Two identical hubs in each motorized capacitor, 6,000 a year, connect a motor shaft and a lead screw to the ends of a sliding plastic coupling. With the face that meets the coupling as datum, each engages a slot 7 mm wide and 3.2 mm deep across the coupling's 17 mm end but may reach no more than 3 mm into it, because the coupling insulates 12 kV between the two; on the other side the lead screw's hub rests on an 11 mm collar 6 mm away, and the motor shaft ends flush with the tip of its own hub. Both shafts are 5 mm with a flat 2 mm from the axis, the torque is 0.3 N·m at stall in either direction, and the hubs turn in air at up to 100 °C inside a tube of 30 mm bore.

One hub has to suit both shafts, drive a plastic slot and take up little of the insulating length. I turn it from 303 stainless, which machines easily, and mill a tenon across its face.

The tenon is 6.95 mm wide, which leaves 0.05 mm to slide in the slot. It is 3 mm high, the most allowed, and stays 0.2 mm off the slot's floor. It runs the full 17 mm across, so 0.3 N·m presses the plastic with about 3 MPa at the ends. Chamfers of 0.5 mm lead it into the slot.

The 5 mm bore goes right through, since the motor shaft must end flush with the tenon's tip.

The body is 6 mm high to match the distance to the collar. Halfway up is a radial M3 thread for a set screw on the shaft's flat. The flat lies 6.5 mm below the surface, so a 6 mm screw stays 0.5 mm inside.

CAD program (CadQuery, mm):

```python
"""Hub."""

import cadquery as cq

EDGE = 0.3
DRIVE_D = 5
HUB_D = 17
HUB_H = 6
SET_M = 3
SLOT_W = 7
TENON_H = 3
TENON_PLAY = 0.05
TENON_LEAD = 0.5
TENON_W = SLOT_W - TENON_PLAY


def side_hole(d, z):
    """A radial hole from the axis out along +x."""
    return cq.Workplane("YZ", origin=(0, 0, z)).circle(d / 2).extrude(HUB_D)


section = (
    cq.Workplane("YZ")
    .polyline([
        (-HUB_D, -2 * HUB_H),
        (HUB_D, -2 * HUB_H),
        (HUB_D, 0),
        (TENON_W / 2, 0),
        (TENON_W / 2, TENON_H - TENON_LEAD),
        (TENON_W / 2 - TENON_LEAD, TENON_H),
        (-TENON_W / 2 + TENON_LEAD, TENON_H),
        (-TENON_W / 2, TENON_H - TENON_LEAD),
        (-TENON_W / 2, 0),
        (-HUB_D, 0),
    ])
    .close()
    .extrude(HUB_D, both=True)
)

hub = (
    cq.Workplane("XY", origin=(0, 0, -HUB_H))
    .circle(HUB_D / 2)
    .extrude(HUB_H + TENON_H)
    .faces("<Z")
    .edges()
    .chamfer(EDGE)
    .intersect(section)
    .faces("<Z")
    .workplane(origin=(0, 0, -HUB_H))
    .hole(DRIVE_D)
    .faces("<Z")
    .edges(cq.selectors.RadiusNthSelector(0))
    .chamfer(EDGE)
    .cut(side_hole(SET_M, -HUB_H / 2))
)

result = hub
```
